- Closes a 1.8 kg quadcopter from below, and carries its four legs and a downward camera.
- Datum: aircraft centre in the joint with the upper shell; z up. Arms run along x and y, booms on the diagonals.
- Upper shell: a rebate 2 deep, 0.95 inside its outline. Threaded M2.5 boss tips at z 0, at 118 and 204 along each arm, ±12.5 across; and at z 4.4 on each boom, at 65 (±14.5 across) and 152 (±6.5). Tips are 6.6 across.
- The booms are open below and house speed controllers that need air.
- Legs: 12 mm tubes, 191 out on each arm, standing on the ground at z -121. One takes 50 N upward or 20 N sideways at its foot.
- Side lenses: seats 26.3 across, half in each shell, 232.5 out.
- Camera: board face at z -58, screws on a 22 mm square, lens 22.8 across.
- Propellers: 200 mm, centred at (±125, ±125), just below the joint.
- A memory card leaves toward +y at (0, 60, -45). A 4 W processor sits above the belly.
- 2,000 yearly; dry, 0 to 40 °C.

Sideways load at a foot sizes the leg sockets. The arms are 21 mm deep, so 20 N acts 100 mm below the socket's mouth. An 18 mm deep socket sees 20 x 100 / 18 = 111 N at its top and 131 N at its mouth. Each socket therefore has a 1.6 mm wall and ribs that tie it to the side walls and the screw wells.

The shell is moulded in PC-ABS, 2 mm thick, and parts at the joint. Its flanks are hollowed to a 102.8 mm radius round each rotor, which leaves 3 mm at the blade tips. A dome 74.5 mm deep holds the camera.

Four tongues, 2 mm thick, close the booms and make them boxes. Six slots in each let the propeller draw air past the controllers.

A lip with 0.2 mm of play locates the shells along their edges. Eight cups, 7 mm across, take the inner boom bosses with the same play, so neither fights the other. Twenty-four slots in the belly release the processor's heat, and a 20 x 17 mm window lets a fingertip reach the card.

CAD program (FreeCAD, mm):

```python
"""Lower shell."""

import math
import FreeCAD as App
import Part
from FreeCAD import Vector

SPAN, HEIGHT = 482, 120
WALL = 2
DRAFT = 1.5
RIB_DRAFT = 0.6
RIB = 1  # at its tip
EDGE_R = 8.5
TOP = 37
ARM_W, ARM_END, ARM_END_R = 44.4, 232.5, 11
ARM_DOWN = 21
ROTOR_XY = 125
ROTOR_R = ROTOR_XY * math.sqrt(2)
FLANK_R = ROTOR_XY - ARM_W / 2  # the hollow flanks are centred on the rotors
BOOM_W, CROTCH_R = 27, 7
BELLY = HEIGHT - TOP - (SPAN / 2 - ARM_END)  # depth at the centre
BELLY_RAMP = [(35, BELLY, 40), (69, 42, 20), (85, 34, 80), (102, ARM_DOWN, 20)]
POD_D = 36.4
LAND, LIP_GAP, REBATE_H, LIP_H, LIP_LEAD = 0.95, 0.2, 2, 1.7, 10  # lapped seam, and the degrees of its lead-in
ARMS, BOOMS = (0, 90, 180, 270), (45, 135, 225, 315)
INSERT_D = 3.5
INSERT_BOSS_D = 6.6
M25_CLEAR, M25_RECESS = 2.9, 5.6
PILOT_22 = 1.8
BOSS_22 = 4.4
PILOT_DEPTH = 14
LEAD_IN, ROOT_R = 0.3, 0.6
SHELL_SCREW_U, SHELL_SCREW_V, WELL_D = (118, 204), 12.5, 8.4
CROSS_RIB_U, CROSS_RIB_H = (140, 182), 3.5
BOOM_SEAT, TIP_SCREW, ROOT_SCREW = 4.4, (152, 6.5), (65, 14.5)  # a pair of screws at each end shuts a boom to a box
CUP_H, CUP_PLAY, CUP_WALL = 1.2, LIP_GAP, 0.9  # the root wells take their bosses' tips, and locate the shells together with the lip
WEB_U = (52, 80)
FLOOR_ROOT_W, BOOM_VENT_U, BOOM_VENTS, BOOM_VENT_PITCH, BOOM_VENT_L = 44, 100, 6, 6, 10
VENT_W, VENT_L, VENT_R, VENTS = 2, 16, 41, 24
CARD_WINDOW, CARD_WINDOW_Y = (20, 17), 63.5  # a fingertip reaches the memory card through it
LENS_TIP = 25
LENS_RIM = 21.2
SENSOR_U = SPAN / 2 - LENS_TIP
SENSOR_HOLES = 22
BELLY_SENSOR_Z = -BELLY + ARM_END - SENSOR_U
COLLAR_D = 26.5
NOTCH_D = 26.3
NOTCH_LEAN = 3  # the draft of a collar's seat at the seam
BEZEL_BORE, BEZEL_LAND = 23, 2.5  # round the fifth lens
LEG_U = 191
LEG_TOP, SOCKET_D, SOCKET_WALL = -3, 12.1, 1.6
ORIGIN, Z = Vector(0, 0, 0), Vector(0, 0, 1)


def around(angles, spots):
    """Each (u, v) of an arm or boom, at each of the angles."""
    return [
        App.Placement(ORIGIN, App.Rotation(Z, a)) * App.Placement(Vector(u, v, 0), App.Rotation())
        for a in angles for u, v in spots
    ]


def placed(places, *parts):
    """A copy of each part at each of the places."""
    return [part.transformed(place.toMatrix()) for place in places for part in parts]


def both(u, v):
    return [(u, v), (u, -v)]


def corners(x, y):
    return [(x, y), (-x, y), (-x, -y), (x, -y)]


SHELL_SCREWS = around(ARMS, [spot for u in SHELL_SCREW_U for spot in both(u, SHELL_SCREW_V)])
BOOM_SCREWS = around(BOOMS, both(*ROOT_SCREW) + both(*TIP_SCREW))
SENSOR_SCREWS = around([0], corners(SENSOR_HOLES / 2, SENSOR_HOLES / 2))


def lean(height, angle=RIB_DRAFT):
    return abs(height) * math.tan(math.radians(angle))


def line(start, end):
    return Part.LineSegment(start, end).toShape()


def arc(start, middle, end):
    return Part.Arc(start, middle, end).toShape()


def polygon(*points):
    return Part.makePolygon([*points, points[0]])


def outline(*spots):
    """A closed wire from its corners, each a point and a radius."""
    bends = []
    for i, (spot, r) in enumerate(spots):
        if not r:
            bends.append((spot,))
            continue
        back = (spots[i - 1][0] - spot).normalize()
        on = (spots[(i + 1) % len(spots)][0] - spot).normalize()
        half = back.getAngle(on) / 2
        reach = r / math.tan(half)
        middle = spot + (back + on).normalize() * (r / math.sin(half) - r)
        bends.append((spot + back * reach, middle, spot + on * reach))
    edges = []
    for before, bend in zip([bends[-1]] + bends[:-1], bends):
        edges.append(line(before[-1], bend[0]))
        if len(bend) == 3:
            edges.append(arc(*bend))
    return Part.Wire(edges)


def slot(length, width, low, height):
    """An upright slot along x, with its overall length."""
    u, r = (length - width) / 2, width / 2
    wire = Part.Wire([
        line(Vector(-u, -r, low), Vector(u, -r, low)),
        arc(Vector(u, -r, low), Vector(u + r, 0, low), Vector(u, r, low)),
        line(Vector(u, r, low), Vector(-u, r, low)),
        arc(Vector(-u, r, low), Vector(-u - r, 0, low), Vector(-u, -r, low)),
    ])
    return Part.Face(wire).extrude(Vector(0, 0, height))


def turned(*profile):
    """A solid of revolution about z from its (r, z) corners."""
    return Part.Face(polygon(*(Vector(r, 0, z) for r, z in profile))).revolve(ORIGIN, Z, 360)


def post(d, tip, root, angle=RIB_DRAFT):
    """A drafted boss or core pin: d across at the height tip, and thicker toward root."""
    return Part.makeCone(d / 2, d / 2 + lean(root - tip, angle), abs(root - tip), Vector(0, 0, tip), Vector(0, 0, root - tip))


def screw_hole(d, mouth, floor, draft=RIB_DRAFT):
    """A blind hole for a screw or an insert, with a lead-in at its mouth."""
    step = math.copysign(LEAD_IN, floor - mouth)
    return turned((0, mouth), (d / 2 + LEAD_IN, mouth), (d / 2, mouth + step), (d / 2 - lean(floor - mouth, draft), floor), (0, floor))


def rib(length, tip, root, thick=RIB):
    """A drafted rib along y, that stands from the height root to tip."""
    grown = 2 * lean(root - tip)
    foot = polygon(*(Vector(x, y, root) for x, y in corners((thick + grown) / 2, (length + grown) / 2)))
    head = polygon(*(Vector(x, y, tip) for x, y in corners(thick / 2, length / 2)))
    return Part.makeLoft([foot, head], True, True)


def plan(inset, z=0):
    """The body's outline at the seam: a cross with hollow flanks."""
    w, end, r = ARM_W / 2 - inset, ARM_END - inset, ARM_END_R - inset
    bow = r * math.sqrt(0.5)
    flank = ROTOR_XY - (FLANK_R + inset) * math.sqrt(0.5)
    edges = []
    for angle in ARMS:
        turn = App.Rotation(Z, angle)
        p = [turn.multVec(Vector(x, y, z)) for x, y in (
            (ROTOR_XY, -w), (end - r, -w), (end - r + bow, r - w - bow), (end, r - w),
            (end, w - r), (end - r + bow, w - r + bow), (end - r, w), (ROTOR_XY, w),
            (flank, flank), (w, ROTOR_XY),
        )]
        edges += [line(p[0], p[1]), arc(p[1], p[2], p[3]), line(p[3], p[4]), arc(p[4], p[5], p[6]), line(p[6], p[7]), arc(p[7], p[8], p[9])]
    return Part.Wire(edges)


def drafted_plan(inset, height, taper):
    """The body's outline, drawn up from the seam with a draft."""
    return Part.makeLoft([plan(inset), plan(inset + lean(height, taper), height)], True, True)


def ramp(knees, inset):
    """Side view of what is cut away where the hub falls over its knees to an arm."""
    high, low, end = knees[0][1], knees[-1][1], ARM_END + 20
    slopes = [0, *(math.atan2(a[1] - b[1], b[0] - a[0]) for a, b in zip(knees, knees[1:])), 0]
    bends = []
    for (u, z, r), before, after in zip(knees, slopes, slopes[1:]):
        mean, reach = (before + after) / 2, inset / math.cos((after - before) / 2)
        bends.append((Vector(u - reach * math.sin(mean), 0, z - reach * math.cos(mean)), r - math.copysign(inset, after - before)))
    return outline(
        (Vector(0, 0, high - inset), 0),
        *bends,
        (Vector(end, 0, low - inset), 0),
        (Vector(end, 0, high + 5), 0),
        (Vector(0, 0, high + 5), 0),
    )


def steepness(face):
    u0, u1, v0, v1 = face.ParameterRange
    return abs(face.normalAt((u0 + u1) / 2, (v0 + v1) / 2).z)


def crest(part):
    """The edges between the walls and the roof."""
    roof = [edge for face in part.Faces if steepness(face) > 0.5 and face.CenterOfMass.z > 1 for edge in face.Edges]
    walls = [edge for face in part.Faces if steepness(face) < 0.5 for edge in face.Edges]
    return [edge for edge in roof if any(edge.isSame(other) for other in walls)]


def lower_skin(inset):
    """The cross and its domed belly under the seam."""
    skin = drafted_plan(inset, BELLY + 1, DRAFT)
    skin = skin.cut(Part.Face(ramp(BELLY_RAMP, inset)).revolve(ORIGIN, Z, 360))
    skin = skin.makeFillet(EDGE_R - inset, crest(skin))
    return skin.mirror(ORIGIN, Z)


def lens_notches(inward=2 * WALL, outward=2 * WALL):
    """The seats of the four lens collars' O-rings, half in each shell; their sides lean open toward the seam."""
    r, cos, sin = NOTCH_D / 2, math.cos(math.radians(NOTCH_LEAN)), math.sin(math.radians(NOTCH_LEAN))
    x = ARM_END - inward
    edges = []
    for end in (r, -r):
        edges += [
            line(Vector(x, end * cos, -end * sin), Vector(x, end / cos, 0)),
            line(Vector(x, end / cos, 0), Vector(x, end * cos, end * sin)),
            arc(Vector(x, end * cos, end * sin), Vector(x, 0, end), Vector(x, -end * cos, end * sin)),
        ]
    notch = Part.Face(Part.Wire(edges)).extrude(Vector(inward + outward, 0, 0))
    return placed(around(ARMS, [(0, 0)]), notch)


def screw_boss(seat, root, outside=BOSS_22, pilot=PILOT_22):
    """Takes a thread-forming screw at its tip."""
    return post(outside, seat, root).cut(screw_hole(pilot, seat, seat + math.copysign(PILOT_DEPTH, root - seat)))


def ties(u, v, half_width, tip, root):
    """Two ribs from the bosses at (u, +-v) to the side walls."""
    start = v + INSERT_D / 2 + 0.9
    return [rib(half_width - start, tip, root).translated(Vector(u, y, 0)) for _, y in both(u, (start + half_width) / 2)]


def lower_arm_features():
    """On the floor of one camera arm: screw wells, the leg's socket with its six braces, and cross ribs."""
    root, reach = -ARM_DOWN - 2, SHELL_SCREW_U[1] - LEG_U
    slant, to_well = math.degrees(math.atan2(reach, SHELL_SCREW_V)), math.hypot(reach, SHELL_SCREW_V)
    to_wall = to_well * ARM_W / 2 / SHELL_SCREW_V
    features = []
    for u in SHELL_SCREW_U:
        for x, y in both(u, SHELL_SCREW_V):
            features.append(post(WELL_D, 0, root).translated(Vector(x, y, 0)))
        features += ties(u, SHELL_SCREW_V, ARM_W / 2, -1, root)
    features.append(post(SOCKET_D + 2 * SOCKET_WALL, LEG_TOP + WALL, root).translated(Vector(LEG_U, 0, 0)))
    features.append(rib(ARM_W, LEG_TOP, root).translated(Vector(LEG_U, 0, 0)))
    for side in (1, -1):
        brace = rib(to_wall + to_well, LEG_TOP - 1, root).translated(Vector(0, side * (to_wall - to_well) / 2, 0))
        features.append(brace.rotated(ORIGIN, Z, side * slant).translated(Vector(LEG_U, 0, 0)))
    for u in (CROSS_RIB_U[0], sum(CROSS_RIB_U) / 2):
        features.append(rib(ARM_W, WALL - ARM_DOWN + CROSS_RIB_H, root).translated(Vector(u, 0, 0)))
    return features[0].multiFuse(features[1:])


def root_wells():
    """In the belly, under one boom's root: two screw wells, each with a cup for its boss and a web to the flank."""
    (u, v), cup = ROOT_SCREW, INSERT_BOSS_D / 2 + CUP_PLAY
    well = post(2 * (cup + CUP_WALL), BOOM_SEAT + CUP_H, -BELLY, DRAFT)
    well = well.cut(turned((0, BOOM_SEAT), (cup, BOOM_SEAT), (cup + 0.02, BOOM_SEAT + CUP_H - LEAD_IN), (cup + LEAD_IN, BOOM_SEAT + CUP_H), (0, BOOM_SEAT + CUP_H)))
    web = rib(WEB_U[1] - u, -0.5, -BELLY).rotated(ORIGIN, Z, 90).translated(Vector((WEB_U[1] - u) / 2, 0, 0))
    well = well.fuse(web)
    return Part.makeCompound([well.translated(Vector(x, y, 0)) for x, y in both(u, v)])


def boom_floor():
    """A tongue of the lower shell that lies in a boom's rebate and shuts it from below; the propeller draws air through its vents."""
    start, half, slope = ROTOR_R - FLANK_R - 5 * WALL, FLOOR_ROOT_W / 2, lean(1, LIP_LEAD)
    low, high = -1, REBATE_H + 1
    floor = Part.Face(polygon(
        Vector(start, -half, 0),
        Vector(start, half, 0),
        Vector(start, half - REBATE_H * slope, REBATE_H),
        Vector(start, -half + REBATE_H * slope, REBATE_H),
    )).extrude(Vector(ROTOR_R - start, 0, 0))
    # The open air beside the boom, round the crotch
    y = BOOM_W / 2 + CROTCH_R
    x = ROTOR_R - math.sqrt((FLANK_R - CROTCH_R) ** 2 - y ** 2)
    far = ROTOR_R + 5
    sections = []
    for z in (low, high):
        r = CROTCH_R + LAND + LIP_GAP + z * slope
        sections.append(Part.Wire([
            arc(Vector(x, y - r, z), Vector(x - r, y, z), Vector(x, y + r, z)),
            line(Vector(x, y + r, z), Vector(far, y + r, z)),
            line(Vector(far, y + r, z), Vector(far, y - r, z)),
            line(Vector(far, y - r, z), Vector(x, y - r, z)),
        ]))
    beside = Part.makeLoft(sections, True, True)
    pod_r = POD_D / 2 - 1
    pod = Part.makeCone(pod_r + low * slope, pod_r + high * slope, high - low, Vector(ROTOR_R, 0, low))
    floor = floor.cut([beside, beside.mirror(ORIGIN, Vector(0, 1, 0)), pod])
    floor = floor.fuse([post(WELL_D, BOOM_SEAT, REBATE_H - 0.5, DRAFT).translated(Vector(u, v, 0)) for u, v in both(*TIP_SCREW)])
    feet = [Vector(u, v, REBATE_H) for u, v in both(*TIP_SCREW)]
    floor = floor.makeFillet(ROOT_R, [e for e in floor.Edges if any(e.CenterOfMass.distanceToPoint(foot) < 0.01 for foot in feet)])
    vent = slot(BOOM_VENT_L, VENT_W, low, high - low).rotated(ORIGIN, Z, 90)
    first = BOOM_VENT_U - BOOM_VENT_PITCH * (BOOM_VENTS - 1) / 2
    return floor.cut([vent.translated(Vector(first + i * BOOM_VENT_PITCH, 0, 0)) for i in range(BOOM_VENTS)])


def lower_recesses():
    """The screw wells and leg sockets, as the underside shows them."""
    return [
        *placed(SHELL_SCREWS, post(M25_RECESS, -WALL, -ARM_DOWN - 2), post(M25_CLEAR, -WALL - 1, 1)),
        *placed(BOOM_SCREWS, post(M25_RECESS, BOOM_SEAT - WALL, -BELLY, DRAFT), post(M25_CLEAR, 1, BOOM_SEAT + 1)),
        *placed(around(ARMS, [(LEG_U, 0)]), post(SOCKET_D, LEG_TOP, -ARM_DOWN - 1), post(SOCKET_D, -ARM_DOWN + 0.7, -ARM_DOWN - 0.5, 45)),
    ]


def make_lower_shell():
    below, bezel = -BELLY - 1, BELLY_SENSOR_Z - LENS_RIM
    arms, booms = around(ARMS, [(0, 0)]), around(BOOMS, [(0, 0)])
    wells = root_wells()
    room = lower_skin(WALL)
    room = room.cut(placed(arms, lower_arm_features()))
    room = room.cut(placed(booms, wells))
    room = room.cut(placed(SENSOR_SCREWS, screw_boss(BELLY_SENSOR_Z, below)))

    # What enters the upper shell: the lip, the booms' floors and the root wells' heads
    lip = drafted_plan(LAND + LIP_GAP, LIP_H, LIP_LEAD)
    lip = lip.fuse(placed(booms, boom_floor()))
    lip = lip.cut(Part.Face(plan(WALL, -1)).extrude(Vector(0, 0, REBATE_H + 2)))
    heads = wells.common(Part.makeBox(100, 100, 10, Vector(0, -50, 0)))

    shell = lower_skin(0)
    # The fifth lens's bezel
    shell = shell.fuse(post(COLLAR_D, bezel, -BELLY + 1, 3))
    shell = shell.cut(Part.makeCylinder(BEZEL_BORE / 2, BEZEL_LAND + 1, Vector(0, 0, bezel - 1)))
    shell = shell.cut(post(BEZEL_BORE, bezel + BEZEL_LAND, -BELLY + WALL + 1, 2))
    shell = shell.cut(room)
    shell = shell.fuse([lip, *placed(booms, heads)])
    shell = shell.cut(lower_recesses())
    shell = shell.cut(lens_notches())
    # A ring of vents, and the memory card's window
    height = BELLY - ARM_DOWN
    angles = [(i + 0.5) * 360 / VENTS for i in range(VENTS)]
    vents = placed(around(angles, [(VENT_R, 0)]), slot(VENT_L, VENT_W, below, height))
    window = outline(*((Vector(x, CARD_WINDOW_Y + y, below), 4) for x, y in corners(CARD_WINDOW[0] / 2, CARD_WINDOW[1] / 2)))
    shell = shell.cut([*vents, Part.Face(window).extrude(Vector(0, 0, height))])
    return shell.removeSplitter()


result = make_lower_shell()
Part.show(result)
```
